One plate in a model servo carries motor, position sensor and lower gear supports. Datum: middle of the underside, z up.

- Case recess: 38.9 x 18.4 mm, corners 1.6, z 21.7 to 24.7. The cover above, 37.9 x 17.4 inside, must line up with the plate. 2 mm screws pass at (±17.6, ±7.3).
- x -10.25: bearing 5 x 11 x 3, underside z 26.7, 196 N sideways. Sensor below: face z 19.8, bush 5 x 2.8, 3 mm shaft up through the bearing, 1.7 mm screws at y ±6.5.
- x 0.25: bush 4 x 2.4, top z 24.85. A 14.8 mm wheel, z 25.1 to 26.1, slides in sideways.
- x 9.25: motor, a 17 mm can in the case's 17.06 mm cradle; face z 21.7, nose 5 x 1, M1.6 screws at y ±5.5. Its 4.4 mm pinion reaches z 26.3 and drives that wheel. Above, a fixed 2 mm pin starts at z 27.3; its gear, 7.6 inside, has its running face at z 29.45.
- Seats within 0.11 mm; 80 °C; 20,000 a year.

Holding the motor's nose and the centre bush in the same moulding fixes the first gear pair's 9 mm centres, whatever the case does. Glass-filled nylon takes all these seats in one shot.

The plate is 1.3 mm thick inside a 1 mm skirt, with 0.1 mm of play a side in the case so that the motor can find its own place there. Lips 0.9 mm high fit the cover's inner walls and line the two up.

The bearing rides on a 4.99 mm post with the sensor shaft through it. At 196 N the post's root sees 196 x 1.5 / 10.1 = 29 MPa. A bridge under it, 1.3 mm high, doubles the plate's thickness and stops 0.4 mm short of the wheel. The post's 5.8 mm shoulder comes nearer, and clears the wheel by 0.19 mm.

A 7 mm tower covers the motor pinion and is open on the wheel's side. Its top holds the fixed pin in a hole 0.02 mm under size. Its lower bore, 5.02 mm, is also the seat of the motor's nose.

The part in build123d (millimetres):

```python
"""Gear deck."""

from collections import namedtuple
from functools import cache
from build123d import *

CASE_L, CASE_W, CASE_R = 40.5, 20, 0.8
HIGH_SEAM = 24.7
TOP = 37.5
WALL = 1.3
DRAFT = 0.5
SCREW_X, SCREW_Y = 17.6, 7.3
SCREWS = [(sx * SCREW_X, sy * SCREW_Y) for sx in (-1, 1) for sy in (-1, 1)]
Gear = namedtuple("Gear", "module teeth shift face backlash")
MOTOR_PINION, FIRST_WHEEL = Gear(0.3, 12, 0.3, 2.1, 0.05), Gear(0.3, 48, -0.3, 1, 0.05)
FIRST_PINION = Gear(0.3, 12, 0.3, 2, 0.03)
SECOND_PINION, THIRD_WHEEL = Gear(0.4, 12, 0.3, 2.65, 0.025), Gear(0.4, 33, -0.3, 1.8, 0.025)
THIRD_PINION, OUTPUT_WHEEL = Gear(0.5, 11, 0.3, 3.4, 0.025), Gear(0.5, 31, -0.3, 4.5, 0.025)
OUTPUT_X = -10.25
CENTRE_X = OUTPUT_X + OUTPUT_WHEEL.module * (OUTPUT_WHEEL.teeth + THIRD_PINION.teeth) / 2
MOTOR_X = CENTRE_X + FIRST_WHEEL.module * (FIRST_WHEEL.teeth + MOTOR_PINION.teeth) / 2
PIN_D = 2
PIN_PRESS = 0.02
PRESS = 0.03  # of bushes and the upper bearing in nylon
THRUST = 0.15  # a spigot stands so far out of its wheel
END_PLAY, LEAD_IN = 0.1, 0.15  # each pin's gears have three times END_PLAY in all
HAT_H = 4.3
HAT_ROOF = 1.2
BUSH_D = 4
BUSH_L = 2.4
DECK_BUSH_Z = HIGH_SEAM + THRUST - BUSH_L
FIRST_Z = DECK_BUSH_Z + BUSH_L + END_PLAY
THIRD_Z = FIRST_Z + THRUST + FIRST_WHEEL.face + FIRST_PINION.face + END_PLAY
COVER_BUSH_Z = THIRD_Z + THIRD_PINION.face + THIRD_WHEEL.face + THRUST + END_PLAY
HAT_Z = COVER_BUSH_Z - 2 * END_PLAY - SECOND_PINION.face - HAT_H
SECOND_Z = HAT_Z + HAT_H - HAT_ROOF - THRUST
OUTPUT_Z = 26.7
Bearing = namedtuple("Bearing", "bore outside width ring")
LOWER_BEARING = Bearing(5, 11, 3, 0.9)
BEARING_POST_D = LOWER_BEARING.bore - 0.01
POST_D = 4
SEAT_WALL = 1
RIB = 0.8
RIM = 0.8
RECESS_R = 1.6
HIGH_RECESS = 3
PROFILE_R = 0.5
LEDGE_Z = HIGH_SEAM - HIGH_RECESS
DECK_T, SKIRT, LIP, LIP_H = 1.3, 1, 0.8, 0.9
DECK_PLAY, DECK_HOLE = 0.1, 2.2  # the play is a side in the case, so that the motor, which the deck carries, finds its cradle
SIDE_LIPS, END_LIP = ((-15, -8.2), (8.6, 15)), 9.6
BRIDGE_X0, BRIDGE_X1, BRIDGE_W, BRIDGE_H = -14.6, -7.6, 16.2, 1.3  # ends short of the first wheel, which slides in past it
TOWER_D, TOWER_ROOM, TOWER_WINDOW, TOWER_ROOF, TOWER_FLOOR = 7, 5.02, 1.3, 26.5, 0.8  # the room is also the seat of the motor's nose
MOTOR_RING, MOTOR_BOSS, MOTOR_SCREW_HOLE, SHOULDER_D, SLEEVE_D = 9.4, 4, 1.8, 5.8, 7.2
MOTOR_SCREW_Y = 5.5
MOTOR_SCREWS = [(MOTOR_X, side * MOTOR_SCREW_Y) for side in (-1, 1)]
POT_Z = 19.8
POT_SCREW_Y = 6.5
POT_EAR = 3.6
POT_BUSH = 5
POT_BUSH_H = 3
POT_SHAFT = 3
POT_PILOT = 1.35


def level(z):
    return Plane.XY.offset(z)


def half_section(*points):
    """A closed outline of (radius, z) corners, to be revolved about z."""
    with BuildSketch(Plane.XZ) as section:
        Polygon(*points, align=None)
    return section.sketch


def plan(z, inset=0, radius=CASE_R):
    """The case's footprint at height z, less inset all round."""
    with BuildSketch(level(z)) as outline:
        RectangleRounded(CASE_L - 2 * inset, CASE_W - 2 * inset, radius)
    return outline.sketch


def discs(z, d, *places):
    with BuildSketch(level(z)) as outline:
        with Locations(*places):
            Circle(d / 2)
    return outline.sketch


def blind_seat(d, z0, z1, lead=0.25):
    """Half section of a blind seat that opens at z0, with a lead-in."""
    way = 1 if z1 > z0 else -1
    return half_section((0, z0), (d / 2 + lead, z0), (d / 2, z0 + way * lead), (d / 2, z1), (0, z1))


def seat_tool(d, z0, z1, lead=0.25):
    with BuildPart() as tool:
        revolve(blind_seat(d, z0, z1, lead), Axis.Z)
    return tool.part


@cache
def make_gear_deck():
    under, tower_top, inset = HIGH_SEAM - DECK_T, SECOND_Z - END_PLAY, RIM + DECK_PLAY
    pot_screws = [(OUTPUT_X, side * POT_SCREW_Y) for side in (-1, 1)]
    with BuildPart() as deck:
        extrude(plan(LEDGE_Z, inset, RECESS_R), HIGH_RECESS)
        chamfer(deck.edges().group_by(Axis.Z)[0], 0.15)
        with BuildSketch(level(LEDGE_Z)):
            RectangleRounded(CASE_L - 2 * (inset + SKIRT), CASE_W - 2 * (inset + SKIRT), PROFILE_R)
            with Locations(*SCREWS):
                Circle(POST_D / 2, mode=Mode.SUBTRACT)
            with Locations((CENTRE_X, 0)):
                Circle(BUSH_D / 2 + SEAT_WALL, mode=Mode.SUBTRACT)
                Rectangle(RIB, CASE_W, mode=Mode.SUBTRACT)
            with Locations((MOTOR_X, 0)):
                Circle(MOTOR_RING / 2, mode=Mode.SUBTRACT)
                SlotCenterToCenter(2 * MOTOR_SCREW_Y, MOTOR_BOSS, rotation=90, mode=Mode.SUBTRACT)
                Rectangle(RIB, CASE_W, mode=Mode.SUBTRACT)
        extrude(amount=under - LEDGE_Z, mode=Mode.SUBTRACT)
        # Sleeve and screw bosses for the potentiometer
        extrude(discs(under, SLEEVE_D, (OUTPUT_X, 0)), POT_Z - under, taper=DRAFT)
        extrude(discs(under, POT_EAR, *pot_screws), POT_Z - under, taper=DRAFT)
        # Lips that are a push fit in the top cover, and keep its bearing and bushes in line with the deck's
        with BuildSketch(level(HIGH_SEAM)):
            with Locations(*[(side * (CASE_L / 2 - WALL - LIP / 2), 0) for side in (-1, 1)]):
                Rectangle(LIP, END_LIP)
            for x0, x1 in SIDE_LIPS:
                with Locations(*[((x0 + x1) / 2, side * (CASE_W / 2 - WALL - LIP / 2)) for side in (-1, 1)]):
                    Rectangle(x1 - x0, LIP)
        extrude(amount=LIP_H)
        chamfer(deck.edges().group_by(Axis.Z)[-1], 0.15)
        # Post for the lower bearing, on a raised bridge that carries its load to the side lips
        with BuildSketch(level(HIGH_SEAM)):
            with Locations((BRIDGE_X0, 0)):
                Rectangle(BRIDGE_X1 - BRIDGE_X0, BRIDGE_W, align=(Align.MIN, Align.CENTER))
        extrude(amount=BRIDGE_H)
        extrude(discs(HIGH_SEAM, SHOULDER_D, (OUTPUT_X, 0)), OUTPUT_Z - HIGH_SEAM)
        extrude(discs(OUTPUT_Z, BEARING_POST_D, (OUTPUT_X, 0)), LOWER_BEARING.width - 0.1)
        chamfer(deck.edges().group_by(Axis.Z)[-1], 0.2)
        with Locations((OUTPUT_X, 0)):
            add(seat_tool(POT_BUSH + 0.1, POT_Z, POT_Z + POT_BUSH_H), mode=Mode.SUBTRACT)
        extrude(discs(POT_Z, POT_SHAFT + 0.2, (OUTPUT_X, 0)), TOP - POT_Z, mode=Mode.SUBTRACT)
        # Tower over the motor pinion, open toward the first wheel
        extrude(discs(HIGH_SEAM, TOWER_D, (MOTOR_X, 0)), tower_top - HIGH_SEAM, taper=2 * DRAFT)
        extrude(tower_window(LEDGE_Z), TOWER_ROOF - LEDGE_Z, mode=Mode.SUBTRACT)
        extrude(discs(LEDGE_Z, MOTOR_SCREW_HOLE, *MOTOR_SCREWS), HIGH_RECESS, mode=Mode.SUBTRACT)
        with Locations((MOTOR_X, 0)):
            add(seat_tool(TOWER_ROOM, LEDGE_Z, under), mode=Mode.SUBTRACT)
            add(seat_tool(PIN_D - PIN_PRESS, tower_top, TOWER_ROOF + TOWER_FLOOR, LEAD_IN), mode=Mode.SUBTRACT)
        with Locations((CENTRE_X, 0)):
            add(seat_tool(BUSH_D - PRESS, HIGH_SEAM, DECK_BUSH_Z), mode=Mode.SUBTRACT)
        extrude(discs(LEDGE_Z, DECK_HOLE, *SCREWS), HIGH_RECESS, mode=Mode.SUBTRACT)
        with Locations(*pot_screws):
            add(seat_tool(POT_PILOT, POT_Z, HIGH_SEAM + BRIDGE_H, 0.2), mode=Mode.SUBTRACT)
    return deck.part


def tower_window(z):
    """The motor pinion's room, and its opening toward the first wheel."""
    with BuildSketch(level(z)) as window:
        with Locations((MOTOR_X, 0)):
            Circle(TOWER_D / 2 + 0.1)
        with Locations((MOTOR_X - TOWER_WINDOW, 0)):
            Rectangle(TOWER_D, 2 * TOWER_D, align=(Align.MIN, Align.CENTER), mode=Mode.SUBTRACT)
        with Locations((MOTOR_X, 0)):
            Circle(TOWER_ROOM / 2)
    return window.sketch


result = make_gear_deck()
```
